Behind the green window of a toy robot's face, one part should spread the lamp's light, keep the window in place and carry the speaker. From the head's centre, with y back and z up, four posts of the head end at y = -19, at (±11, 24.5) and (±21, -24.5), for 2.6 mm screws. The curved window is about 90 × 35 mm with a 2 mm flange, and its inside lies at y = -44.3 in the middle.

A small board with a green 5 mm LED (collar 5.8 mm) goes behind, with the LED at (0, 9.5), on the upper two screws. The speaker, 36 mm across, 5 mm deep and 7 g, is centred at (0, -14). It is held by a bar on screws at (±23.8, -14), whose seat is at y = -8.1. A foam pad on the bar, 3 mm thick and pressed to 2 mm, bears on the speaker's back. A sound duct of 23 mm bore meets the part from the front at (0, -21.6). Drops of 850 mm are expected; we make 100,000 a year.

A tray does all three jobs: its plate is lamp holder and speaker baffle, and its rim props the window. I mould it in bright green ABS, so that it reflects the green light.

The plate is 1.4 mm thick and lies on the four posts. The rim follows the window's outline and runs forward, by up to 25 mm, to within 0.05 mm of the window's curved back. The window then cannot be pushed in.

A 6.2 mm hole passes the LED and its collar. The speaker stands on a ring 2.5 mm high, which gives the cone room to move, in a seat of 36.3 mm.

The sound hole is 17.5 mm and centred on the duct, 7.6 mm below the speaker's centre. It still lies wholly inside the speaker's ring, so front and back of the cone stay apart. Two posts, 9.5 mm high and 5.2 mm across, take the bar's screws.

CAD program (FreeCAD, mm):

```python
"""Reflector."""

import math
import FreeCAD as App
import Part
from FreeCAD import Vector

FRONT, REAR = -1, 1  # every shell parts at y = 0 and is drawn along y
LEFT, RIGHT = 1, -1  # the robot's own sides, as signs of x
SKIN_DRAFT, RIB_DRAFT = 2.5, 0.6
SCREW_D = 2.6
PILOT_D = 2.1
CLEAR_D = 3
BOSS_D = 5.2
HEAD = dict(outline=[(0, -40.5), (20, -40), (34, -38), (42.5, -35), (51.5, -28), (56.5, -21), (59.5, -10), (60.3, 2), (59, 13), (56, 20), (51, 26.5), (42.5, 33.5), (25, 41), (0, 44)],
            centre=0, depth={FRONT: 49, REAR: 44}, full=(2.3, 2.3, 2.6))
WINDOW = [(0, -5.4), (14.5, -6.8), (28, -11.2), (34.7, -14), (39.2, -15.2), (43, -13.4), (44.8, -7.7), (44.3, 2.4), (41.9, 12.4), (37.4, 17.8), (30.6, 19.8), (20, 18.2), (10.5, 16.8), (0, 16.4)]
VISOR_FLANGE = 2
VISOR_BACK = 4.7
REFLECTOR_Y, REFLECTOR_T = -19, 1.4
LAMP_SCREWS = [(s * 11, 24.5) for s in (LEFT, RIGHT)]
BAFFLE_SCREWS = [(s * 21, -24.5) for s in (LEFT, RIGHT)]
LED_Z = 9.5
LAMP_BOARD_SIZE = (30, 22)
SPEAKER_D = 36
SPEAKER_DEPTH = 5
SPEAKER_Z = -14
SPEAKER_SEAT = 2.5
SOUND_HOLE_D = 17.5
SOUND_HOLE_Z = -21.6
CLAMP_SCREWS = [(s * 23.8, SPEAKER_Z) for s in (LEFT, RIGHT)]
BAFFLE_Y = REFLECTOR_Y + REFLECTOR_T
PAD_T = 3
PAD_SQUEEZE = 1
CLAMP_Y = BAFFLE_Y + SPEAKER_SEAT + SPEAKER_DEPTH + PAD_T - PAD_SQUEEZE


def tan(degrees):
    return math.tan(math.radians(degrees))


def rounded(size, corner, at):
    """A rectangular plate with round corners, as thick as the reflector."""
    box = Part.makeBox(size[0], REFLECTOR_T, size[1], Vector(at[0] - size[0] / 2, REFLECTOR_Y, at[1] - size[1] / 2))
    return box.makeFillet(corner, [e for e in box.Edges if e.BoundBox.YLength > REFLECTOR_T / 2])


def slot(length, width, at):
    """A slot along x through the reflector's plate."""
    r, half = width / 2, (length - width) / 2

    def spot(x, z):
        return Vector(at[0] + x, REFLECTOR_Y, at[1] + z)

    wire = Part.Wire([
        Part.LineSegment(spot(-half, -r), spot(half, -r)).toShape(),
        Part.Arc(spot(half, -r), spot(half + r, 0), spot(half, r)).toShape(),
        Part.LineSegment(spot(half, r), spot(-half, r)).toShape(),
        Part.Arc(spot(-half, r), spot(-half - r, 0), spot(-half, -r)).toShape(),
    ])
    return Part.Face(wire).extrude(Vector(0, REFLECTOR_T, 0))


def peg(at, y0, y1, d, draft=-RIB_DRAFT):
    """A round post or hole along y, d across at y0."""
    base, way, length = Vector(at[0], y0, at[1]), Vector(0, y1 - y0, 0), abs(y1 - y0)
    if draft:
        return Part.makeCone(d / 2, d / 2 - length * tan(draft), length, base, way)
    return Part.makeCylinder(d / 2, length, base, way)


def turned(profile, at):
    """A profile of (along, r), revolved about an axis along y that starts at the point."""
    points = [at + Vector(0, along, r) for along, r in profile]
    face = Part.Face(Part.makePolygon([*points, points[0]]))
    return face.revolve(at, Vector(0, 1, 0), 360)


def both_sides(points):
    return [*points, *((-x, z) for x, z in points[-2:0:-1])]


def grown(points, by):
    """The points of a closed curve, moved outward."""
    ring = [Vector(x, z, 0) for x, z in points]
    moved = []
    for a, p, b in zip([ring[-1], *ring[:-1]], ring, [*ring[1:], ring[0]]):
        way = (p - a) * (1 / (p - a).Length ** 2) + (b - p) * (1 / (b - p).Length ** 2)
        way.normalize()
        moved.append((p.x + by * way.y, p.y - by * way.x))
    return moved


def closed_curve(points, outline):
    """A smooth loop through the points, paced as the outline is, so that loops of one outline loft evenly."""
    ring = both_sides(outline)
    steps = [0.0]
    for p, q in zip(ring, [*ring[1:], ring[0]]):
        steps.append(steps[-1] + math.dist(p, q))
    curve = Part.BSplineCurve()
    curve.interpolate(Points=[Vector(*p) for p in points], PeriodicFlag=True, Parameters=steps)
    return Part.Wire([curve.toShape()])


def outline_wire(outline, y, by=0):
    return closed_curve([(x, y, z) for x, z in grown(both_sides(outline), by)], outline)


def dome(side, inset, outline, centre, depth, full, past=3):
    """One side of a form, less the inset: its outline shrinks from past the seam to the full depth, and is lofted through these contours."""
    points, deep, contours = grown(both_sides(outline), -inset), depth[side] - inset, []
    reach = (max(x for x, z in points), max(z for x, z in points) - centre, centre - min(z for x, z in points))
    for share in (-past / deep, 0.08, 0.24, 0.4, 0.55, 0.68, 0.79, 0.875, 0.935, 0.972, 0.991, 0.998, 0.9998):
        across, up, down = [(1 - max(share, 0) ** n) ** (1 / n) * (1 - tan(SKIN_DRAFT) * share * deep / r) for n, r in zip(full, reach)]
        spots = [(x * across, (z - centre) * (up if z > centre else down)) for x, z in points]
        contours.append(closed_curve([(x, side * share * deep, centre + z) for x, z in spots], outline))
    return Part.makeLoft(contours, True, False, False, 8)


def pilot(at, top, floor):
    """The blind hole for a screw, with a lead-in."""
    return peg(at, top, floor, PILOT_D, RIB_DRAFT).fuse(peg(at, top, top + math.copysign(0.5, floor - top), SCREW_D + 0.2, 40))


def window_wall(root, tip):
    """A prism on the window's outline, grown by root at the reflector's plate and by tip 26 in front of it."""
    return Part.makeLoft([outline_wire(WINDOW, y, by) for y, by in ((REFLECTOR_Y, root), (REFLECTOR_Y - 26, tip))], True, True)


def make_reflector():
    """A bright tray behind the visor. Its rim holds the visor in, and its back is the speaker's baffle."""
    ring, lamp_z, (baffle_x, baffle_z) = SPEAKER_D / 2 + 0.15, LAMP_SCREWS[0][1], BAFFLE_SCREWS[0]
    rim = window_wall(VISOR_FLANGE, VISOR_FLANGE - 0.3).cut(window_wall(0.45, 0.7))
    rim = rim.common(dome(FRONT, VISOR_BACK + 0.05, **HEAD))

    plate = Part.Face(outline_wire(WINDOW, REFLECTOR_Y, VISOR_FLANGE + 0.5)).extrude(Vector(0, REFLECTOR_T, 0))
    plate = plate.fuse([
        rounded((LAMP_BOARD_SIZE[0] + 1, 16), 3, (0, lamp_z - 3.7)),
        rounded((2 * baffle_x + 13, 23), 5, (0, baffle_z + 7.3)),
        peg((0, SPEAKER_Z), REFLECTOR_Y, BAFFLE_Y, 2 * (ring + 2), 0),
    ]).removeSplitter()

    seat = turned([(0, ring - 1.3), (SPEAKER_SEAT, ring - 1.2), (SPEAKER_SEAT, ring), (SPEAKER_SEAT + 1.6, ring), (SPEAKER_SEAT + 2, ring + 0.3), (SPEAKER_SEAT + 2, ring + 1.2), (0, ring + 1.4)],
                  Vector(0, BAFFLE_Y, SPEAKER_Z))
    bosses = [peg(at, CLAMP_Y, BAFFLE_Y, BOSS_D) for at in CLAMP_SCREWS]
    reflector = plate.fuse([rim, seat, *bosses]).removeSplitter()

    holes = [pilot(at, CLAMP_Y, BAFFLE_Y) for at in CLAMP_SCREWS]
    holes += [peg(at, REFLECTOR_Y, BAFFLE_Y, CLEAR_D, 0) for at in LAMP_SCREWS + BAFFLE_SCREWS]
    holes.append(peg((0, LED_Z), REFLECTOR_Y, BAFFLE_Y, 2 * 3.1, 0))
    holes.append(peg((0, SOUND_HOLE_Z), REFLECTOR_Y, BAFFLE_Y, SOUND_HOLE_D, 0))
    holes.append(slot(7, 3.4, (0, lamp_z)))  # room for the soldered ends of the lamp's wires
    return reflector.cut(holes).removeSplitter()


result = make_reflector()
Part.show(result)
```
